Air and load both leave a turning wrist shaft through this part. The datum is its upper face, which meets a 78 mm shaft flange with six M6 threads on a 63 mm circle, at 20° and every 60° from there, and two 5 mm dowels on the same circle, at 110° and 230°. Three air passages arrive there at 0.6 MPa: two of 8 mm diameter, 12 mm from the axis at 50° and 290°, and one of 11 mm diameter, 7 mm out at 170°. They must leave sideways at 50°, 290° and 350° through G1/8 fittings for 8 mm tube. Below hangs the tool's stem, a tube with a 38.1 mm bore that ends in a floor 78 mm under the datum, secured by an M10 cross bolt at 50 mm, which runs along 90° and 270°. The load is 70 kg, and a brake plate, which brings in a braking torque of 15 Nm about the axis, is clamped underneath by the same M6 screws. 150 a year.

The part is a flange for the air and a stub for the load, turned in one piece from C45 bar. The flange is 78 mm across and 17.4 mm thick, which leaves 3.8 mm of steel above and below each G1/8 thread.

Each passage gets a 15 mm seat, 1.2 mm deep, for a face-sealing O-ring; the closest two seats stay 1.6 mm apart. From there a short drilling meets the one from the side. The longest is 46 mm, about nine diameters, which an ordinary drill manages. The fittings seal on flats milled 1 mm deep.

The stub is 38 mm, a sliding fit in the stem, and ends 2 mm above its floor. A 10.2 mm cross hole takes the bolt. The dowel holes are 5.1 mm, so the hub slips on and off while the dowels stay in the shaft. Zinc plating protects it.

The model, in FreeCAD:

```python
"""Wrist hub. z runs up along its axis, and the datum, its upper face, is at z = -156."""

import math
import FreeCAD as App
import Part
from FreeCAD import Vector

T5 = 4.76
T6 = 6.35
G18, G14, G38, G12 = 9.73, 13.16, 16.66, 20.96
PITCH = {4: 0.7, 5: 0.8, 6: 1, 8: 1.25, 10: 1.5, 12: 1.75, 14: 2, 16: 1.5, G18: 0.907, G14: 1.337, G38: 1.337, G12: 1.814}
CORE = {4: 3.3, 5: 4.2, 6: 5, 8: 6.8, 10: 8.5, 12: 10.2, 14: 12, 16: 14.5, G18: 8.8, G14: 11.8, G38: 15.5, G12: 19.05}
CLEAR = {4: 4.5, 5: 5.5, 6: 6.6, 8: 9, 10: 11, 12: 13.5, 14: 15.5, 16: 18}
WRIST_BRAKE_FACE = 28
WRIST_L = 147
GALLERY_Z = (-52, -80, -108)
PORT_FLAT = 1
PASSAGES = [(290, 12, 8, GALLERY_Z[2]), (350, -7, 11, GALLERY_Z[0]), (50, 12, 8, GALLERY_Z[1])]
PASSAGE_D = 5
PASSAGE_OVER = 3
HUB_SEAL_SEAT = (15, 1.2)
WRIST_BRAKE_TURN = 200
WRIST_DISC_Z = -WRIST_L - T5
HUB_D, HUB_TOP, HUB_Z, HUB_PCD = 78, -156, WRIST_DISC_Z - WRIST_BRAKE_FACE + T6, 63
DOWEL_SLIP = 5.1
DOWEL_TURNS = (110, 230)
OUTLET_Z = (HUB_TOP + HUB_Z) / 2
STUB_D = 38
STUB_END = -232
CROSS_BOLT_Z = -206
CROSS_HOLE = 10.2
X, Y, Z = Vector(1, 0, 0), Vector(0, 1, 0), Vector(0, 0, 1)


def cos(a):
    return math.cos(math.radians(a))


def sin(a):
    return math.sin(math.radians(a))


def polar(r, a):
    return r * cos(a), r * sin(a)


def on_top(x, y):
    return App.Placement(Vector(x, y, HUB_TOP), App.Rotation())


def radial(r, a, z):
    return App.Placement(Vector(*polar(r, a), z), App.Rotation(Z, a) * App.Rotation(Y, 90))


def corners(profile):
    """Corners of a turned profile in the XZ plane, given as (diameter, z) or (diameter, z, chamfer)."""
    plain, out = [Vector(p[0] / 2, 0, p[1]) for p in profile], []
    for k, p in enumerate(profile):
        sides = (plain[k - 1], plain[(k + 1) % len(plain)]) if len(p) > 2 else ()
        out += [plain[k] + (q - plain[k]).normalize() * p[2] for q in sides] or [plain[k]]
    return out


def half_section(profile):
    points = corners(profile)
    return Part.Face(Part.makePolygon(points + points[:1]))


def bored(shape, place, d, depth):
    tool = Part.makeCylinder(d / 2, depth, Vector(0, 0, -depth))
    return shape.cut(tool.transformed(place.toMatrix()))


def tapped(shape, place, d, depth):
    """A blind thread, with three pitches of drilled hole under it."""
    shape = bored(shape, place, d, depth)
    return bored(shape, place, CORE[d], depth + 3 * PITCH[d])


OUTLET_R = HUB_D / 2 - PORT_FLAT
WRIST_HUB = [(0, STUB_END), (STUB_D, STUB_END, 1.5), (STUB_D, HUB_Z), (HUB_D, HUB_Z, 0.5), (HUB_D, HUB_TOP, 0.5), (0, HUB_TOP)]
PASSAGE_ENDS = [on_top(*polar(r, a)) for a, r, _, _ in PASSAGES]
OUTLETS = [(radial(OUTLET_R, a, OUTLET_Z), OUTLET_R - r + 1) for a, r, _, _ in PASSAGES]
HUB_SCREWS = [polar(HUB_PCD / 2, WRIST_BRAKE_TURN + 60 * k) for k in range(6)]
DOWELS = [polar(HUB_PCD / 2, a) for a in DOWEL_TURNS]

# The section starts at a port flat, which removes the seam from the hub's rim
section = half_section(WRIST_HUB).rotated(Vector(0, 0, 0), Z, PASSAGES[1][0])
hub = section.revolve(Vector(0, 0, 0), Z, 360)

for place, depth in OUTLETS:
    flat = Part.makeBox(HUB_D / 2, HUB_D / 2, 2 * PORT_FLAT, Vector(-HUB_D / 4, -HUB_D / 4, 0))
    hub = hub.cut(flat.transformed(place.toMatrix()))
    hub = tapped(hub, place, G18, 9)  # G1/8
    hub = bored(hub, place, PASSAGE_D, depth)

for place in PASSAGE_ENDS:
    hub = bored(hub, place, *HUB_SEAL_SEAT)
    hub = bored(hub, place, PASSAGE_D, HUB_TOP - OUTLET_Z + PASSAGE_OVER)

through = HUB_TOP - HUB_Z + 1
for x, y in HUB_SCREWS:
    hub = bored(hub, on_top(x, y), CLEAR[6], through)
for x, y in DOWELS:
    hub = bored(hub, on_top(x, y), DOWEL_SLIP, through)

hub = hub.cut(Part.makeCylinder(CROSS_HOLE / 2, STUB_D + 2, Vector(0, -STUB_D / 2 - 1, CROSS_BOLT_Z), Y))

result = hub.removeSplitter()
Part.show(result)
```
